Between the gear and the motor of a robot joint, a plate must carry the motor shaft's front bearing and keep the gear's grease away from the windings. Take z = 0 at the gear's rear face, positive toward the motor. The gear is 104 mm across and lies with the plate in a 104.5 mm bore. It offers an 83 mm recess, 3 mm deep, with a 61.8 mm opening beyond. The recess's mouth is widened to 86 mm, 0.75 mm deep, for an O-ring of 1 mm cord. The motor's carrier has its face at z = 4 and an 80 mm bore, which grows by 0.03 mm once the stator is in. The windings, 74 mm across, start at z = 6, and the stator's iron at z = 11. The bearing, 30 x 42 x 7, lies at z = -5 to 2, and a 30 x 43 x 4 shaft seal at z = -12 to -8. Twelve evenly spaced M4 screws pass on a 96 mm circle, and a 4 mm dowel midway between two of them. Thrust reaches 320 N either way. We make 1,000 a year.

Gear, bearing and seal must share one axis, so their three seats all face the front and can be turned in one clamping, from 6061 bar. The gear pilot is 82.99 mm, 0.01 under its recess.

The bearing rests against a shoulder at the rear, and a groove in front of it takes a snap ring, so thrust is held both ways. The seal's seat is 1 mm wider than the bearing's, which lets the bearing pass through it.

The rim is 4 mm thick where the screws clamp it. Its flat front squeezes the gear's O-ring by a quarter, which keeps the grease from the screw holes. Behind it an 80.07 mm spigot presses into the carrier with 0.04 mm of interference and ends 0.3 mm short of the stator's iron, which shuts the stator in. Inside, the spigot is bored to 75 mm to clear the windings. A ring 2.5 mm deep is pocketed out between bearing boss and spigot, where the plate would otherwise be 6.6 mm thick.

The part in FreeCAD (millimetres):

```python
"""Large front plate. The gear's rear face, the brief's z = 0, lies at z = 33 here; z runs toward the motor in both."""

import math
import FreeCAD as App
import Part
from FreeCAD import Vector

CLEARANCE = {2.5: 2.9, 3: 3.4, 4: 4.5, 5: 5.5, 6: 6.6, 8: 9}
CENTRE = 0.01
RELIEF = 0.6
PRESS = 0.04
MOUTH_SWELL = 0.03
EDGE = 0.5
RAMP = 1
GEAR_FACE = 3
SEAL_W = 4
GEAR_PILOT = 3
PLATE_POCKET = 2.5
CLOCK_ANGLE = 90
SNAP_RINGS, SNAP_PLAY = {25: (24.2, 27.7, 1.2), 30: (29, 33.6, 1.5), 37: (38.2, 33.6, 1.5), 42: (43.2, 38.6, 1.5)}, 0.05  # shaft or bore: groove, free edge, thickness


class Core:
    """Shaft, brake, encoders and board, shared by the joints of one family"""

    def __init__(self, front):
        self.front = front  # bearing: bore, outside, width
        self.seal = front[1] + 1


class Size:
    """One size of joint. z runs from its output seam toward the cap, x along its side branch."""

    def __init__(self, gear, spline, bolt, bolts, plate, motor, core):
        self.gear = gear  # outside, length, width of the outer ring, bolt circle
        self.spline = spline  # circular spline: outside, pitch diameter, width, bolt circle
        self.bolt = bolt
        self.bolts = bolts
        self.plate = plate
        self.motor = motor  # stator, rotor, length, end winding
        self.core = core
        self.gear_end = GEAR_FACE + gear[1]
        self.plate_end = self.gear_end + plate
        self.shoulder = self.plate_end + plate
        self.bearing_at = self.plate_end - 2 - core.front[2]
        self.stator_at = self.plate_end + 2
        self.iron_at = self.stator_at + motor[3]
        self.gear_pilot = spline[0] - 2
        self.bearing_end = self.bearing_at + core.front[2]
        self.nose_at = self.bearing_at - SEAL_W - 3


LARGE_CORE = Core(front=(30, 42, 7))
LARGE = Size(gear=(104, 30, 17, 96), spline=(85, 63, 12, 77), bolt=4, bolts=12, plate=4, motor=(80, 50, 28, 5), core=LARGE_CORE)


def section(points):
    """Half section for a revolve, from (diameter, height) corners."""
    corners = [Vector(d / 2, 0, z) for d, z in points]
    return Part.Face(Part.makePolygon(corners + corners[:1]))


def annulus(inner, outer, z0, z1):
    base = Vector(0, 0, z0)
    return Part.makeCylinder(outer / 2, z1 - z0, base).cut(Part.makeCylinder(inner / 2, z1 - z0, base))


def stepped(start, steps, inside=False, edge=EDGE):
    """Corners of a turned contour from (diameter, up to z) steps, with every standing edge chamfered."""
    way, points = -1 if inside else 1, []
    for k, (d, end) in enumerate(steps):
        first, last = (min(edge, way * (d - steps[n][0]) / 4) if 0 <= n < len(steps) else edge for n in (k - 1, k + 1))
        first, last = (min(c, 0.4 * (end - start)) for c in (first, last))
        points += [(d - 2 * way * first, start), (d, start + first)] if first > 0 else [(d, start)]
        points += [(d, end - last), (d - 2 * way * last, end)] if last > 0 else [(d, end)]
        start = end
    return points


def relieved(start, lands, steps):
    """A stepped contour whose last land runs down a ramp into its relief."""
    d, z = lands[-1]
    return stepped(start, lands)[:-2] + [(d, z), (steps[0][0], z + RAMP)] + stepped(z, steps)[2:]


def turned(contours):
    outside, inside = contours
    return section(outside + inside[::-1])


def circle_of(diameter, z, angles):
    """Places on a bolt circle. A count in place of angles starts half a step from x."""
    angles = [(k + 0.5) * 360 / angles for k in range(angles)] if isinstance(angles, int) else angles
    return [Vector(diameter / 2 * math.cos(math.radians(a)), diameter / 2 * math.sin(math.radians(a)), z) for a in angles]


def clock_place(j, z):
    """The one dowel that lines up housing, carrier, front plate and gear"""
    return circle_of(j.gear[3], z, [CLOCK_ANGLE])


def snap_groove(j, d):
    """Root and flanks of a groove before the front bearing. That bearing locates the shaft: each of its rings lies between a shoulder and a snap ring."""
    root, _, thick = SNAP_RINGS[d]
    return root, j.bearing_at - thick - SNAP_PLAY, j.bearing_at


def plate_contours(j):
    """Gear pilot, seal seat and bearing seat all face the front. The rear spigot is pressed into the carrier and shuts the stator in."""
    outer, end = j.core.front[1], j.iron_at - 0.3
    outside = relieved(j.nose_at, [(outer + 8, j.gear_end - GEAR_PILOT + 0.4), (j.gear_pilot - CENTRE, j.gear_end),
                                   (j.gear[0], j.plate_end), (j.motor[0] + MOUTH_SWELL + PRESS, j.shoulder)], [(j.motor[0] - RELIEF, end)])
    inside = stepped(j.nose_at, [(j.core.seal, j.nose_at + SEAL_W), (outer, j.bearing_end), (outer - 3, j.plate_end), (j.motor[0] - 5, end)], inside=True, edge=0.3)
    return outside, inside


def plate_pocket(j):
    """The ring between bearing boss and spigot, which only the larger plates have room for."""
    return j.core.front[1] + 6, j.motor[0] - 6


j = LARGE

part = turned(plate_contours(j)).revolve(Vector(0, 0, 0), Vector(0, 0, 1), 360)

root, z0, z1 = snap_groove(j, j.core.front[1])
part = part.cut(Part.makeCylinder(root / 2, z1 - z0, Vector(0, 0, z0)))
part = part.cut(annulus(*plate_pocket(j), j.plate_end - PLATE_POCKET, j.plate_end))

for place in circle_of(j.gear[3], j.gear_end, j.bolts) + clock_place(j, j.gear_end):
    part = part.cut(Part.makeCylinder(CLEARANCE[j.bolt] / 2, j.plate, place))

result = part
Part.show(result)
```
